We need the crossbar that joins a walking robot's body to its two legs; one a year. Take the middle of the robot, on the hip axis, as datum. Each leg hangs from an upright plate 13 mm thick and 40 mm deep, centred 100 mm to either side, with two M5 threads in its top, 11 mm ahead of and behind the axis. The plate tops lie 61 mm above the axis and the body's underside 71 mm above it. The body has three M5 nuts: 45 mm to each side and 13 mm ahead, and one in the middle, 16 mm behind. Carrying handles lie on top, each with two M5 screws 125 mm out, 1 and 17 mm ahead. Walking puts 14 N m of sideways tilt on one plate; a caught fall pulls each down with 600 N. The deburring drum takes 300 mm.

Only 10 mm lies between the leg plates and the body, so I take 12 mm flat bar in 6061 and sink each plate 2 mm into a slot. The slots are 13.1 mm wide and hold both legs square. They are cut in one set-up, so that the hip axes line up.

The bar is 50 mm deep and 320 mm long, which leaves 35 mm beyond the handle screws. It is sawn from stock of its own section, and only slots and holes are milled. Being too long for the drum, it has its edges broken on the mill.

The heads of the leg screws are sunk 5.3 mm from above, where the body sits close, and those of the body bolts from below. The handle holes are tapped through.

In a fall, 600 N acts 55 mm outside a body bolt, which makes 33 N m. Across the 40 mm left beside the counterbore that is 34 MPa. The 14 N m of tilt gives 28 MPa at a slot.

The part in FreeCAD (millimetres):

```python
"""Hip bar. Its underside lies on z = 0, 59 mm above the hip axis; y = 0 is on that axis, and y runs back."""

import FreeCAD as App
import Part
from FreeCAD import Vector

LEG_SPACING = 200  # between the hip brackets
PLATE_T = 13
GROOVE_DEPTH = 2
GROOVE_PLAY = 0.1
CLEAR = {3: 3.4, 4: 4.5, 5: 5.5}
HIP_BAR = (320, 50, 12)
OUTRIGGER_W = 32
OUTRIGGER_SCREW_X, OUTRIGGER_SCREWS = 125, 16
BRACKET_SCREWS = 22
M5_CBORE_D, M5_CBORE_DEPTH = 10, 5.3
BODY_BOLTS = [(-45, 12), (45, 12), (0, 41)]  # across, and back from the front


def grid(dx, dy):
    return [(i * dx / 2, k * dy / 2) for i in (-1, 1) for k in (-1, 1)]


BAR_BOLTS = [(x, y - HIP_BAR[1] / 2) for x, y in BODY_BOLTS]
BRACKET_HOLES = grid(LEG_SPACING, BRACKET_SCREWS)
OUTRIGGER_Y = (OUTRIGGER_W - HIP_BAR[1]) / 2
OUTRIGGER_HOLES = [(x, y + OUTRIGGER_Y) for x, y in grid(2 * OUTRIGGER_SCREW_X, OUTRIGGER_SCREWS)]

length, width, height = HIP_BAR
bar = Part.makeBox(length, width, height, Vector(-length / 2, -width / 2, 0))

cuts = []
groove_w = PLATE_T + GROOVE_PLAY
for x in (-LEG_SPACING / 2, LEG_SPACING / 2):  # the brackets stand in these slots
    cuts.append(Part.makeBox(groove_w, width, GROOVE_DEPTH, Vector(x - groove_w / 2, -width / 2, 0)))
for x, y in BRACKET_HOLES:
    cuts.append(Part.makeCylinder(CLEAR[5] / 2, height, Vector(x, y, 0)))
    cuts.append(Part.makeCylinder(M5_CBORE_D / 2, M5_CBORE_DEPTH, Vector(x, y, height - M5_CBORE_DEPTH)))
for x, y in BAR_BOLTS:
    cuts.append(Part.makeCylinder(CLEAR[5] / 2, height, Vector(x, y, 0)))
    cuts.append(Part.makeCylinder(M5_CBORE_D / 2, M5_CBORE_DEPTH, Vector(x, y, 0)))
for x, y in OUTRIGGER_HOLES:
    cuts.append(Part.makeCylinder(5 / 2, height, Vector(x, y, 0)))  # M5

for tool in cuts:
    bar = bar.cut(tool)

result = bar.removeSplitter()
Part.show(result)
```
